I need the main case of a 48 V joint actuator, 2,000 a year. It joins the gearbox in front to the motor behind and sheds heat to room air. Stations run back from its front rim.

- Front plate: spigot 55 mm, 1.5 long. Behind it sits the ring gear's collar, 54.6 mm, up to 3.0. The ring gear's 43 mm body runs on to 17.6.
- Six M3 screws on 50 mm, at 30, 90... degrees, and two 3 mm dowels on 49 mm, at 41 and 221, come through the collar and carry 35 Nm at peak.
- Rotor bearing: 13 × 4 mm, sealed on both sides, from 18.7 to 22.7. The rotor's sun gear, 9.1 mm across, stands out in front of it into the gearbox. The rotor's cup, 16.2 mm inside, turns round it from 19.2 on.
- Rotor: 48.4 mm across, up to 32.5, put in from behind; it runs at 5,400 rpm.
- Motor end shield: 57 mm, its face at 32.5, with four M2 screws at 45, 135... degrees and one 2 mm dowel at 180, all on 52.6 mm.

Stay within 70 mm across. Grease must not reach the motor.

Heat and weight both ask for aluminium, and 2,000 a year won't pay for a casting die, so it is turned from 6061-T6 bar, milled, tumbled and anodised.

A 1 mm partition at 17.9 keeps the grease from the motor and carries the bearing in a boss of 15.4 mm, which leaves 0.4 mm to the rotor's cup. The front land, 6 mm deep, pilots the ring gear and gives the M3 threads and dowels their length. A rear land takes the M2 screws; its 49 mm mouth lets the rotor through with 0.3 mm a side. Between lands and partition both rooms open to 54.8 mm to save weight.

Outside it is 60 mm across, with eleven grooves 1.2 wide and 1.5 deep at 2.5 mm pitch. Each adds about 540 mm², so together they nearly double the smooth wall's 6,300 mm². In still air that gains little heat flow: the warm layer on the wall is several millimetres thick and bridges such narrow grooves, so count on the smooth wall's area alone. If the case must shed more, it needs fins with gaps of about 6 mm, and the 70 mm limit leaves 5 mm for their height. The wall under a groove is 1.0 mm at the thinnest, over the spigot's bore.

CAD program (FreeCAD, mm):

```python
"""Finned housing. The solid's front rim lies at z = 0, and z runs back toward the motor.
A name that ends in _Z is a station from the front plate's outer face, PLATE_T (11.5 mm) ahead of that rim."""

import math
import FreeCAD as App
import Part
from FreeCAD import Vector

BODY_D = 60
PRESS = 0.02  # interference of a press fit, and play of a close or bonded one
EDGE, LEAD = 0.2, 0.3  # broken edge, lead-in chamfer
PLATE_T = 11.5
FIXED_PCD = 50
CASE_M = 3
CASE_ANGLE = 30
SPIGOT_D, SPIGOT_L = 55, 1.5
DOWEL_D = 3
DOWEL_PCD = 49
DOWEL_ANGLE = 41
MAIN_W = 5
MAIN_Z = 3.5
CLAMP_T = 2.3
CLAMP_Z = MAIN_Z + MAIN_W
CLAMP_END_Z = CLAMP_Z + CLAMP_T
GEARS_Z = CLAMP_END_Z + 0.2
WASHER_T = 0.2
END_PLAY, SUN_PLAY = 0.1, 0.2  # beside an output planet, and between the suns: the first stage floats by their sum, so nothing is matched
SIDE = WASHER_T + END_PLAY
GAP = 0.3  # between pieces that turn past each other
OUT_PLANET_W = 8.5
OUT_PLANET_Z = GEARS_Z + SIDE
CAGE_PLATE_Z, CAGE_PLATE_T = OUT_PLANET_Z + OUT_PLANET_W + SIDE, 2
CAGE_END_Z = CAGE_PLATE_Z + CAGE_PLATE_T
SPIDER_Z = CAGE_END_Z + GAP
SPIDER_T = 2.5
SPIDER_END_Z = SPIDER_Z + SPIDER_T
IN_PLANET_W = 3.6
PIN_COLLAR_Z = SPIDER_END_Z + WASHER_T
IN_PLANET_Z = PIN_COLLAR_Z + SUN_PLAY
RING_D, RING_END_Z = 43, IN_PLANET_Z + IN_PLANET_W + SUN_PLAY
COLLAR_T = 1.5
COLLAR_Z = PLATE_T + SPIGOT_L
BODY_END_Z = 45
GROOVES, GROOVE_Z, GROOVE_PITCH, GROOVE_W = 11, 14, 2.5, 1.2
GROOVE_DEPTH = 1.5
CAVITY_D, FRONT_LAND_Z, REAR_LAND_Z, MOUTH_D = 54.8, 20.5, 40.2, 49
PARTITION_Z, PARTITION_T = RING_END_Z + GAP, 1
BOSS_D, LIP_D, LIP_T = 15.4, 11.4, 0.8
BALL_OD = 13
BALL_W = 4
FRONT_BALL_Z = PARTITION_Z + LIP_T
STACK_END_Z = 44
SHIELD_D = 57
SHIELD_Z = STACK_END_Z
SMALL_M = 2
SHIELD_PCD = 52.6
SHIELD_ANGLE = 45
CLOCK_D = 2


def polar(r, angle):
    return r * math.cos(math.radians(angle)), r * math.sin(math.radians(angle))


def circle_of(pcd, count, angle=0):
    return [polar(pcd / 2, angle + k * 360 / count) for k in range(count)]


def contour(origin, *steps):
    """A turned contour as (radius, z) from the piece's front face, the station origin.
    A step is (diameter, from station, to station, chamfer at its front, chamfer at its rear); a bore's chamfers are negative."""
    points = []
    for d, start, end, front, rear in steps:
        a, b = start - origin, end - origin
        points += [(d / 2 - front, a), (d / 2, a + abs(front))] if front else [(d / 2, a)]
        points += [(d / 2, b - abs(rear)), (d / 2 - rear, b)] if rear else [(d / 2, b)]
    return [(round(r, 4), round(z, 4)) for r, z in points]


def section(outside, inside=None):
    """The half section between two contours, ready to revolve."""
    inside = inside or [(0, outside[0][1]), (0, outside[-1][1])]
    points = [Vector(r, 0, z) for r, z in outside + inside[::-1]]
    return Part.Face(Part.makePolygon(points + points[:1]))


def ring_section(outer_d, inner_d, start, end):
    return section(contour(0, (outer_d, start, end, 0, 0)), contour(0, (inner_d, start, end, 0, 0)))


def turned(face):
    """The solid of a half section turned about the z axis, with its faces outward."""
    solid = face.revolve(Vector(0, 0, 0), Vector(0, 0, 1), 360)
    if solid.Volume < 0:
        solid.reverse()
    return solid


def through_hole(d, depth, mouth=0.1):
    """A through hole along +z with a lead-in at z = 0."""
    return turned(section(contour(0, (d, 0, depth, -mouth, 0))))


def from_front(hole, z, places):
    return [hole.translated(Vector(x, y, z)) for x, y in places]


def from_rear(hole, z, places):
    flipped = hole.rotated(Vector(0, 0, 0), Vector(1, 0, 0), 180)
    return [flipped.translated(Vector(x, y, z)) for x, y in places]


CASE_AT = circle_of(FIXED_PCD, 6, CASE_ANGLE)
DOWEL_AT = circle_of(DOWEL_PCD, 2, DOWEL_ANGLE)
SHIELD_AT = circle_of(SHIELD_PCD, 4, SHIELD_ANGLE)
CLOCK_AT = circle_of(SHIELD_PCD, 1, 180)
LAND_Z = COLLAR_Z + COLLAR_T
MOTOR_Z = PARTITION_Z + PARTITION_T
BOSS_END_Z = FRONT_BALL_Z + BALL_W
HOUSING_OUT = contour(PLATE_T, (BODY_D, PLATE_T, BODY_END_Z, EDGE, LEAD))
HOUSING_GEAR_SIDE = contour(PLATE_T, (SPIGOT_D, PLATE_T, LAND_Z, -LEAD, 0), (RING_D, LAND_Z, PARTITION_Z, -LEAD, 0), (LIP_D, PARTITION_Z, FRONT_BALL_Z, 0, 0))
HOUSING_MOTOR_SIDE = contour(PLATE_T, (BALL_OD + PRESS, FRONT_BALL_Z, BOSS_END_Z, 0, -LEAD), (MOUTH_D, BOSS_END_Z, SHIELD_Z, 0, -LEAD), (SHIELD_D, SHIELD_Z, BODY_END_Z, 0, -LEAD))
GROOVE_AT = [GROOVE_Z - PLATE_T + k * GROOVE_PITCH for k in range(GROOVES)]

housing = turned(section(HOUSING_OUT, HOUSING_GEAR_SIDE + HOUSING_MOTOR_SIDE))

# cooling fins
for z in GROOVE_AT:
    groove = ring_section(BODY_D + 2 * GROOVE_DEPTH, BODY_D - 2 * GROOVE_DEPTH, z - GROOVE_W / 2, z + GROOVE_W / 2)
    housing = housing.cut(turned(groove))

# gear room and motor room, each hollowed behind the land that takes the screws
housing = housing.cut(turned(ring_section(CAVITY_D, LIP_D, FRONT_LAND_Z - PLATE_T, PARTITION_Z - PLATE_T)))
housing = housing.cut(turned(ring_section(CAVITY_D, BOSS_D, MOTOR_Z - PLATE_T, REAR_LAND_Z - PLATE_T)))
housing = housing.removeSplitter()

holes = from_front(through_hole(CASE_M, FRONT_LAND_Z - LAND_Z), LAND_Z - PLATE_T, CASE_AT)
holes += from_front(through_hole(DOWEL_D - PRESS, FRONT_LAND_Z - LAND_Z), LAND_Z - PLATE_T, DOWEL_AT)
holes += from_rear(through_hole(SMALL_M, SHIELD_Z - REAR_LAND_Z), SHIELD_Z - PLATE_T, SHIELD_AT)
holes += from_rear(through_hole(CLOCK_D + PRESS, SHIELD_Z - REAR_LAND_Z), SHIELD_Z - PLATE_T, CLOCK_AT)
for hole in holes:
    housing = housing.cut(hole)

result = housing.removeSplitter()
Part.show(result)
```
